This shaft of a hand-pushed soil probe takes soil friction and steadies a loose Ø4.76 rod inside it, which carries up to 1,112 N in compression. From its lower end face to its upper shoulder it must measure 610 mm. The shoulder seats on a head with a reamed Ø9.8 socket, 6 mm deep, then 3/8-16 UNC thread to 21 mm. The lower end takes a matching stud: Ø9.75 pilot, thread to 17 mm. Above that stud a hexagon head, 6 mm across flats, moves between 17 and 27 mm from the end face. The cone ahead is Ø13.82, and the point lies 750 mm below the hands. Users need a 7/16 in wrench on it. Wet soil; 500 a year.

The inner rod leans on this tube, so the tube must be stiff enough for the whole column. Ø12.7 outside and Ø5 inside give I = 1,246 mm⁴ and a buckling load of about 4.5 kN over 750 mm, four times the push, with the top steadied by the hands. It also stays inside the hole that the cone opens.

I use drawn 42CrMo4 tube, tempered as sold, then phosphated and oiled. It needs wiping after use.

The upper stud is 17 mm long. A Ø9.75 pilot with a 0.5 mm root radius fits the head's socket, so bending acts on 85 mm³ of section modulus and not on the thread. The lower end repeats that socket and thread, which lets rods be joined end to end. Its Ø8 drilling runs to 29 mm and clears the hexagon. The wall is only 1.6 mm beside this thread and 1.45 mm around the socket.

Two flats 11 mm apart, 12 mm long, take the wrench near the top.

CAD program (CadQuery, mm):

```python
"""Outer rod."""

from math import radians, tan
import cadquery as cq

DRILL_POINT = 118
ROD_THREAD, ROD_CORE = 9.525, 8  # 3/8-16 UNC
MOUTH = 0.5  # countersink beyond the socket
EDGE = 0.5  # usual chamfer
ROD_D, ROD_BORE, ROD_L = 12.7, 5, 610
SOCKET_D, SOCKET_L = 9.8, 6  # reamed, ahead of each female thread
ROD_PILOT_D, ROD_PILOT_L = SOCKET_D - 0.05, 3.5  # a plain pilot in that socket keeps bending out of the thread
ROD_STUD_L = 17
ROD_ROOT = 0.5
ROD_TAP, ROD_DRILL = 21, 29
WRENCH = 11  # takes a 7/16 in wrench
FLATS_BELOW, FLATS_L = 10, 12


def drill_point(d):
    return d / 2 / tan(radians(DRILL_POINT / 2))


def rod_socket(drill, point=0):
    """The 3/8-16 UNC hole for a matching stud, rising from z = 0."""
    return (
        cq.Workplane("XZ")
        .polyline([
            (0, 0),
            (SOCKET_D / 2 + MOUTH, 0),
            (SOCKET_D / 2, MOUTH),
            (SOCKET_D / 2, SOCKET_L),
            (ROD_THREAD / 2, SOCKET_L),
            (ROD_THREAD / 2, ROD_TAP),
            (ROD_CORE / 2, ROD_TAP),
            (ROD_CORE / 2, drill),
            (0, drill + point),
        ])
        .close()
        .revolve(360, (0, 0, 0), (0, 1, 0))
    )


def wrench_flats(across, z, length):
    """Cuts two flats, from z upward."""
    return (
        cq.Workplane("XY", origin=(0, 0, z))
        .rarray(2 * across, 1, 2, 1)
        .box(across, across, length, centered=(True, True, False))
    )


rod = (
    cq.Workplane("XZ")
    .lineTo(ROD_D / 2, 0)
    .lineTo(ROD_D / 2, ROD_L)
    # a 3/8-16 UNC stud with a plain pilot, standing on its shoulder
    .lineTo(ROD_PILOT_D / 2 + ROD_ROOT, ROD_L)
    .tangentArcPoint((-ROD_ROOT, ROD_ROOT))
    .lineTo(ROD_PILOT_D / 2, ROD_L + ROD_PILOT_L)
    .lineTo(ROD_THREAD / 2, ROD_L + ROD_PILOT_L + EDGE)
    .lineTo(ROD_THREAD / 2, ROD_L + ROD_STUD_L - 2 * EDGE)
    .lineTo(ROD_THREAD / 2 - 2 * EDGE, ROD_L + ROD_STUD_L)
    .lineTo(0, ROD_L + ROD_STUD_L)
    .close()
    .revolve(360, (0, 0, 0), (0, 1, 0))
    .cut(wrench_flats(WRENCH, ROD_L - FLATS_BELOW - FLATS_L, FLATS_L))
    .faces("<Z").workplane().hole(ROD_BORE)
    .cut(rod_socket(ROD_DRILL, drill_point(ROD_CORE)))  # for the stud below or an extension rod
)

result = rod
```
